- Carries a small pawl that swings about 6° inside a slotted lever.
- Datum: the slot's far wall, z toward the screwdriver side.
- Far cheek: a 3 mm hole from z 0 to −3.9.
- Slot: z 0 to 3.2, holding a pawl 3 mm thick with a 4 mm hole.
- Near cheek: M5 × 0.5 from z 3.2 to 7.1.
- Nothing may stand out of either cheek, since the lever's sides pass close to fingers.
- The pawl loads it sideways with up to 350 N and rubs on it at every stroke.
- Wet use, steam at 134 °C; must come out for service.
- Quantity: 4,000 a year.

A screw held in one cheek only would cantilever under the pawl. This one is supported on both sides: the thread holds it in the near cheek and a plain tip bears in the far one. Half the load on the 2.95 mm tip gives 175/6.8 = 26 MPa in shear.

The diameters step down from 5 to 3.9 to 2.95 mm, so the screw goes in from one side. The 3.9 mm journal spans the whole slot, and the pawl never rubs on thread. A short cone leads from journal to thread, and the tip's edge is rounded to find its hole.

It is turned in stainless 420 and hardened for the rubbing journal. There is no head: the slotted end, 0.8 wide and 1 deep, finishes flush, and the tip stops 0.2 mm inside the far cheek. The pawl's rubbing could work the screw loose, so its thread is set in threadlocker of medium strength, rated for 150 °C; a screwdriver still undoes it for service.

CAD program (CadQuery, mm):

```python
"""Pawl screw."""

import cadquery as cq

LEVER_T = 11
SLOT_W = 3.2
PLAY = 0.1  # of the hardened journal in the pawl's reamed hole; the tip has half of it in the far cheek
PAWL_HOLE = 4
PAWL_TIP_HOLE = 3
PAWL_THREAD = 5
PAWL_SLOT = (0.8, 1)
PAWL_PIN_L = (LEVER_T + SLOT_W) / 2
PAWL_SCREW_OUT = [((PAWL_TIP_HOLE - PLAY / 2) / 2, -3.7), ((PAWL_TIP_HOLE - PLAY / 2) / 2, 0), ((PAWL_HOLE - PLAY) / 2, 0), ((PAWL_HOLE - PLAY) / 2, SLOT_W),
                  (PAWL_THREAD / 2, SLOT_W + 0.5), (PAWL_THREAD / 2, PAWL_PIN_L)]


def turned(profile, bore=0):
    """A profile, closed along its bore and revolved about z."""
    corners = [(bore / 2, profile[0][1]), *profile, (bore / 2, profile[-1][1])]
    return cq.Workplane("XZ").polyline(corners).close().revolve(360, (0, 0, 0), (0, 1, 0))


screw = turned(PAWL_SCREW_OUT).faces("<Z").edges().fillet(0.4)
slot = (
    cq.Workplane("XY", origin=(0, 0, PAWL_PIN_L))
    .rect(PAWL_SLOT[0], 2 * PAWL_THREAD)
    .extrude(-PAWL_SLOT[1])
)

result = screw.cut(slot)
```
